- Hides one long edge of a robot's 5 mm deck plate and the side of the tray frame just above it. One on each side, 400 a year.
- Datum: the underside of the trim line, at the robot's outer side face, halfway along; x outward, z up.
- The tray frame's side is 2 inside the outer face; its top edge is at z 34.
- The deck's underside is at z 1.5 and its edge at x −3.5. It has M4 threads at x −14, y −230, 0 and 230.
- The band runs between a front column and the rear face, 632 apart.
- A 14 mm screw head stands under the deck at x −19.5, 301 from the middle, toward the rear.
- On the robot's right side the deck has a 36 mm cable hole at x −38, 161 from the middle, toward the front. A rubber cable sleeve, 32 across, stands under it with its open top at z −2. Water from the deck must drip outside the sleeve.
- Seen and wiped daily; carries no load beyond knocks.

Only 2 mm lies between the tray frame and the outer face, so the band must be thin sheet. DC01 at 1.5 leaves 0.5 of air. It is laser-cut, folded once and powder coated.

The angle is 34 high, level with the frame's top edge. Its flange is 19 wide and goes under the deck, where three M4 screws through 4.5 holes hold it. No screw goes through the side face. The button heads stand 2.2 below the flange, and show only from low down or far off.

The rear screw head would foul the flange. There the flange is cut back to 8.5 wide over the last 28, which clears the head by 4. I make the same cut at the front end. The band is then symmetrical end for end, and one piece turned round serves both sides.

The cable hole sets the flange's width. A flange 22 wide would reach 2 into the hole, and its edge would lie right over the sleeve's wall, so water could drip into the sleeve. At 19 it ends 1 back from the hole and 3 outside the sleeve, and still carries the screw heads, with 1.2 to spare.

The part in FreeCAD (millimetres):

```python
"""Deck band."""

import math

import FreeCAD as App
import Part
from FreeCAD import Vector

SIDES = (1, -1)  # the band's two ends, +y and -y
CLEAR = {3: 3.4, 4: 4.5, 5: 5.5, 6: 6.6, 8: 9}  # ISO 273 clearance holes
LENGTH = 680
FRONT = -LENGTH / 2
SLIT_TOP = 226
BAND_T = 1.5
DECK_BAND_SCREWS, DECK_FLANGE = (-230, 0, 230), 19  # the flange ends 1 back from the deck's cable hole
COLUMN_DEEP = 30
COLUMN_BACK = FRONT + COLUMN_DEEP
TRAY_LOW = 238
BAND_H = 22
POST = (35, 30)
POST_FRONT = 292
POST_REAR = POST_FRONT + POST[1]


def through(points, d, top):
    """Upright holes from z = top down to z = 0."""
    return [Part.makeCylinder(d / 2, top, Vector(x, y, 0)) for x, y in points]


def rounded(w, h, r, x=0, y=0):
    """A plate BAND_T thick on z = 0, centred on (x, y), with corner radius r."""
    plate = Part.makeBox(w, h, BAND_T, Vector(x - w / 2, y - h / 2, 0))
    corners = [edge for edge in plate.Edges if edge.BoundBox.ZLength > BAND_T / 2]
    return plate.makeFillet(r, corners)


DECK_BAND_Y = (COLUMN_BACK, POST_REAR)


def deck_trim(length, screws):
    """An angle that hides the deck's edge; its outer face is x = 0."""
    y = -length / 2
    top = TRAY_LOW + BAND_H - SLIT_TOP
    r = 2 * BAND_T  # outside radius of the bend; the inside radius is BAND_T
    outer = r * math.sqrt(0.5)
    inner = BAND_T * math.sqrt(0.5)

    p1 = Vector(-DECK_FLANGE, y, 0)
    p2 = Vector(-r, y, 0)
    p3 = Vector(0, y, r)
    p4 = Vector(0, y, top)
    p5 = Vector(-BAND_T, y, top)
    p6 = Vector(-BAND_T, y, r)
    p7 = Vector(-r, y, BAND_T)
    p8 = Vector(-DECK_FLANGE, y, BAND_T)
    section = Part.Wire([
        Part.LineSegment(p1, p2).toShape(),
        Part.Arc(p2, Vector(-r + outer, y, r - outer), p3).toShape(),
        Part.LineSegment(p3, p4).toShape(),
        Part.LineSegment(p4, p5).toShape(),
        Part.LineSegment(p5, p6).toShape(),
        Part.Arc(p6, Vector(-r + inner, y, r - inner), p7).toShape(),
        Part.LineSegment(p7, p8).toShape(),
        Part.LineSegment(p8, p1).toShape(),
    ])
    trim = Part.Face(section).extrude(Vector(0, length, 0))
    return trim.cut(through([(-14, y) for y in screws], CLEAR[4], BAND_T))


length = DECK_BAND_Y[1] - DECK_BAND_Y[0]
band = deck_trim(length, DECK_BAND_SCREWS)
for e in SIDES:  # room for the rear screw head; the front cut matches it
    band = band.cut(rounded(30, 56, 2, -23.5, e * length / 2))

result = band
Part.show(result)
```
